- The black screen on the nose of a toy racing motorcycle.
- Measured back from the front axle, up from the floor and out from the middle plane, in mm.
- It stands on two fairings whose drafted top edge runs straight from (-20, 70.7) to (19.5, 90.3) at 20 out. Its 1° of draft lifts it toward the middle plane, to 0.4 above that line at the nose. The nose tip is about 9 ahead of the axle at that edge.
- At 15.4 back, the fairings' inner faces are about 12 out at the edge.
- A 2 mm peg crosses the middle plane at (2.5, 71), in a gap of 1.6 between the fairings' bosses. The right fairing is mounted first, then the screen, then the left one.
- Mirror necks cross the edge between 5.9 and 11.3 back. The handlebar starts 22.8 back.
- A knock: 15 N inward at (10, 92), 11 out.
- No sharp edges. Assembly by hand, with as few fasteners as possible.
- Yearly need: 200,000.

The fairings close round the screen, so they can hold it without screw or cement. A tab 1.3 mm thick hangs into the 1.6 mm gap at the nose, and its 2.2 mm eye slips over the peg before the left fairing goes on. The peg holds the screen down on its rim.

One peg leaves the rear ends free to shift sideways under a knock. A lug each side, 2.4 x 1.4 mm, therefore reaches about 3 mm below the rim, just inside the fairing's wall. The lugs sit 15.4 mm back, behind the mirror necks.

The screen is a 1.5 mm shell in black ABS, drawn upward and parted along the sloping rim. A side pin forms the eye. The rim is raised by 0.4 mm at the nose and 0.17 mm at the back, to sit on the drafted edge of the fairings. The raked wall would end in a thin lip at the top, so its inner side turns upright there and leaves a blunt edge. The screen ends 19.5 mm back, 3.3 mm ahead of the handlebar.

CAD program (FreeCAD, mm):

```python
"""Windscreen."""

import math
import FreeCAD as App
import Part
from FreeCAD import Vector

WALL = 1.5
DRAFT = math.tan(math.radians(1))
RUN = 0.2
FAR = 30  # beyond the widest panel
PEG_D = 2
TAB_W = 7
TAB_T = 1.4
NOSE_PEG = (2.5, 71)
NOSE_END = 24
SCREEN_SEAM = [(-20, 70.7), (19.5, 90.3)]
SCREEN = [(66, -9, 16), (74, -8.3, 15.7), (82, -6.7, 15.3), (87.5, -3.8, 14.6), (92.4, 0.4, 13.2), (97, 7, 10.5)]
SCREEN_RIM = [(x, y + rise) for (x, y), rise in zip(SCREEN_SEAM, (0.5, 0.17))]  # it sits on the fairings' drafted edge at the nose and at both ends
SCREEN_TOP = [(19.2, 93), (14, 95), (3, 96), (-20, 96)]
SCREEN_LUG_AT, SCREEN_LUG = (15.4, 85.5, 11.15), (2.4, 1.4)  # each side, inside the fairing


def post(at, length, thickness, depth, spread=DRAFT):
    """A drafted rectangular post that rises along Y and widens upward."""
    x, y, z = at
    sections = []
    for rise in (0, depth):
        a = length / 2 + spread * rise
        b = thickness / 2 + spread * rise
        corners = [(-a, -b), (-a, b), (a, b), (a, -b), (-a, -b)]
        sections.append(Part.makePolygon([Vector(x + dx, y + rise, z + dz) for dx, dz in corners]))
    return Part.makeLoft(sections, True, True)


def prow(rows, wall=0):
    """A nose lofted upward through level sections (height, tip, width), open to the rear; with wall, the room inside it."""
    rings = []
    for k, (y, tip, width) in enumerate(rows):
        a, b = rows[max(k - 1, 0)], rows[min(k + 1, len(rows) - 1)]
        tip += wall * math.hypot(1, (b[1] - a[1]) / (b[0] - a[0]))
        width -= wall * math.hypot(1, (b[2] - a[2]) / (b[0] - a[0]))
        side = [(NOSE_END + wall, width), (tip + 0.3 * (NOSE_END - tip), width), (tip - 0.25 * (NOSE_END - tip), 0.35 * width)]
        points = [Vector(x, y, z) for x, z in side] + [Vector(x, y, -z) for x, z in side[::-1]]
        curve = Part.BezierCurve()
        curve.setPoles(points)
        rings.append(Part.Wire([curve.toShape(), Part.makeLine(points[-1], points[0])]))
    return Part.makeLoft(rings, True, False, False, 8)


room, core = prow(SCREEN, WALL), prow(SCREEN, WALL / 2)

# An upright land blunts the top edge.
level = Part.Plane(Vector(0, SCREEN_TOP[-1][1] - 1.1, 0), Vector(0, 1, 0)).toShape(-FAR, FAR, -FAR, FAR)
land_face = level.common(room).Faces[0]
land = land_face.extrude(Vector(0, 3, 0))

# The nose peg holds it down on the fairings, and a lug each side keeps it in line.
eye = Part.makeCylinder((PEG_D + RUN) / 2, 4, Vector(*NOSE_PEG, -2))
tab = (
    post((NOSE_PEG[0], NOSE_PEG[1] - 3, 0), TAB_W - 0.4, TAB_T - 0.1, 35, spread=DRAFT / 2)
    .common(core)
    .cut(eye)
)
lug = post(SCREEN_LUG_AT, *SCREEN_LUG, 8).common(core)

corners = [Vector(x, y, -FAR) for x, y in SCREEN_RIM + SCREEN_TOP]
outline = Part.Face(Part.makePolygon(corners + corners[:1])).extrude(Vector(0, 0, 2 * FAR))

result = (
    prow(SCREEN)
    .common(outline)
    .cut(room.fuse(land))
    .fuse(tab)
    .fuse(lug)
    .fuse(lug.mirror(Vector(0, 0, 0), Vector(0, 0, 1)))
)
Part.show(result)
```
